A hand fuel pump hangs in a steel panel by its threaded barrel, and this nut clamps the panel from behind against a fixed nut in front. It runs on an M16 x 0.75 male thread and bears on the rim of a 16.2 mm hole, with enough grip for 250 N along the barrel and 16 N m of bending from a hand on the pump's handle. It must work either way round and turn with an ordinary spanner, in dust, rain and spilt diesel, at 10,000 a year.

Bending governs: 16 N m across a bearing circle of about 18 mm puts roughly 0.9 kN on one side of the nut. The rim of the hole sets the width. An 18 mm hexagon would leave a ring only 0.4 mm wide outside the thread's 17 mm countersink, so I take 20 mm bar. Its faces bear from 17 to 19.8 mm, about 81 mm².

The nut is 4.5 mm thick. The countersinks take 0.5 mm at each face, which leaves 3.5 mm of full thread, or 4.7 turns. C360 brass turns quickly from hexagon bar and does not rust.

Both faces get the same 30 degree corner chamfer and the same countersink, so the fitter can start the nut from either side and no burr stands against the panel.

The model, in CadQuery:

```python
"""Jam nut."""

from math import cos, radians, tan
import cadquery as cq

BARREL_D = 16
JAM_AF = 20
JAM_L = 4.5
JAM_MOUTH = 17


def half_section(*corners):
    """The sketch of a round piece, from corners (diameter, z)."""
    return cq.Workplane("XZ").polyline([(d / 2, z) for d, z in corners]).close()


def nut_outline(af, length):
    """A hexagon nut's turned outline: 30 degree chamfers from the flats to over the corners."""
    over = af / cos(radians(30)) + 0.4
    rise = (over - af + 0.2) / 2 * tan(radians(30))
    return [(af - 0.2, 0), (over, rise), (over, length - rise), (af - 0.2, length)]


sink = (JAM_MOUTH - BARREL_D) / 2
turned = half_section(
    *nut_outline(JAM_AF, JAM_L),
    (JAM_MOUTH, JAM_L),
    (BARREL_D, JAM_L - sink),
    (BARREL_D, sink),
    (JAM_MOUTH, 0),
).revolve(360, (0, 0, 0), (0, 1, 0))

nut = (
    cq.Workplane("XY")
    .polygon(6, JAM_AF / cos(radians(30)))
    .extrude(JAM_L)
    .intersect(turned)
)

result = nut
```
